- Closes a ball joint from above and clamps its bearing shells.
- Datum: ball centre, upwards. The 28 mm ball sits in a bronze cup whose flat top is at 12; the ball shows through a hole of about 15 in it.
- The housing is an aluminium plate with its top at 39. Its socket is threaded M36 × 1.5 from 13 to 39, with a 34.5 bore below.
- The cap must press on the cup and not on the plate.
- Through the fitted cap, a 6 mm hexagon key must reach a socket in the ball's top. The joint is greased the same way, then shut.
- Load: 900 N upwards from the leg.
- Rain and dust. Fifteen a year.

The ball's top stands at 14, 2 mm above the cup, so a plain plug would land on the ball. This one has a recess, 18 across and 12 deep. Its rim presses on the cup, and the space over the ball holds grease.

The flange, 47 across and 5 thick, covers the socket but stays 0.3 above the plate, so all the clamping force goes to the cup. Rain can creep in through that gap, so a ring of medium threadlocker round the cap's top two threads seals them, and keeps the cap from working loose. Twenty millimetres of M36 × 1.5 carry 900 N at under 1 MPa, so 6061 is ample; it is turned from bar and anodised black.

An M10 thread runs through the middle. Its 8.5 mm core lets the 6 mm key pass, 6.9 across its corners, and a set screw closes it afterwards. Two blind 4 mm holes, 22 apart, take a face spanner.

CAD program (build123d, mm):

```python
"""Ball cap."""

import math
from dataclasses import dataclass
from functools import cache
from build123d import *

SIDES = (-1, 1)  # left, right
PIN_Z = 485
LEG_L = 750
FINE = 1.5  # pitch of the fine threads
BALL_Z = PIN_Z + LEG_L
TOP_Z0 = 1224
TOP_T = 50
TOP_Z1 = TOP_Z0 + TOP_T
SOCKET_THREAD = 36
SOCKET_TAPPED = 26
BALL_CUP_T = 12
SOCKET_D = SOCKET_THREAD - FINE
BALL_CAP_D, BALL_CAP_T = 47, 5
PITCH = {3: 0.5, 4: 0.7, 5: 0.8, 6: 1, 8: 1.25, 10: 1.5, 12: 1.75}
DOWN = (Align.CENTER, Align.CENTER, Align.MAX)


@dataclass
class Holes:
    """Like holes that go into a face; the plane's z points out of it."""

    plane: Plane
    at: list
    d: float
    depth: float
    through: bool = False
    tap: float = 0  # length of thread; d is then its major diameter
    fine: float = 0  # pitch, if it isn't the coarse one
    counter: tuple = None  # diameter and depth of a counterbore
    sink: float = 0  # diameter of a 90 degree countersink
    ream: bool = False

    @property
    def pitch(self):
        return self.fine or PITCH[self.d]

    @property
    def core(self):
        return round(self.d - self.pitch, 2) if self.tap else self.d


def top_at(z):
    return Plane.XY.offset(z)


def tapped(plane, at, thread, length, through=False):
    return Holes(plane, at, thread, length if through else length + math.ceil(3 * PITCH[thread]), through, length)


def drill(*sets):
    for holes in sets:
        with Locations(*[holes.plane.location * Pos(*p) for p in holes.at]):
            Cylinder(holes.core / 2, holes.depth, align=DOWN, mode=Mode.SUBTRACT)
            if holes.tap:
                Cylinder(holes.d / 2, holes.tap, align=DOWN, mode=Mode.SUBTRACT)
            if holes.counter:
                Cylinder(holes.counter[0] / 2, holes.counter[1], align=DOWN, mode=Mode.SUBTRACT)
            if holes.sink:
                Cone(holes.d / 2, holes.sink / 2, (holes.sink - holes.d) / 2, align=DOWN, mode=Mode.SUBTRACT)


def chamfered(corners):
    """A closed outline; a corner's third number is its chamfer."""
    points = []
    for k, corner in enumerate(corners):
        here = Vector(corner[:2])
        cut = [here + (Vector(corners[j % len(corners)][:2]) - here).normalized() * corner[2] for j in (k - 1, k + 1)] if len(corner) > 2 else [here]
        points += [(p.X, p.Y) for p in cut]
    return points


def half_section(corners):
    """The half section of a round piece about z, from (radius, z) corners."""
    with BuildSketch(Plane.XZ) as section:
        Polygon(*chamfered(corners), align=None)
    return section.sketch


BALL_CAP_Z = TOP_Z1 - BALL_Z + 0.3  # the flange stands clear, so that the plug clamps cup and seat
BALL_CAP_THREAD = (BALL_CAP_Z - SOCKET_TAPPED + 2, BALL_CAP_Z - 4)
GREASE_D, GREASE_TOP = 18, 24  # grease room over the ball


def ball_cap_half():
    plug, major, (start, end) = SOCKET_D / 2 - 0.35, SOCKET_THREAD / 2, BALL_CAP_THREAD
    return half_section([(GREASE_D / 2, BALL_CUP_T), (plug, BALL_CUP_T, 0.5), (plug, start), (major, start + major - plug), (major, end), (plug, end), (plug, BALL_CAP_Z), (BALL_CAP_D / 2, BALL_CAP_Z),
                         (BALL_CAP_D / 2, BALL_CAP_Z + BALL_CAP_T, 1.5), (0, BALL_CAP_Z + BALL_CAP_T), (0, GREASE_TOP), (GREASE_D / 2, GREASE_TOP)])


def ball_cap_holes():
    """Two for a face spanner, and a plugged one for the stud's key and for grease."""
    top = BALL_CAP_Z + BALL_CAP_T
    return [Holes(top_at(top), [(s * 11, 0) for s in SIDES], 4, 5), tapped(top_at(top), [(0, 0)], 10, top - GREASE_TOP, through=True)]


@cache
def make_ball_cap():
    with BuildPart() as cap:
        revolve(ball_cap_half(), Axis.Z)
        drill(*ball_cap_holes())
    return cap.part


result = make_ball_cap()
```
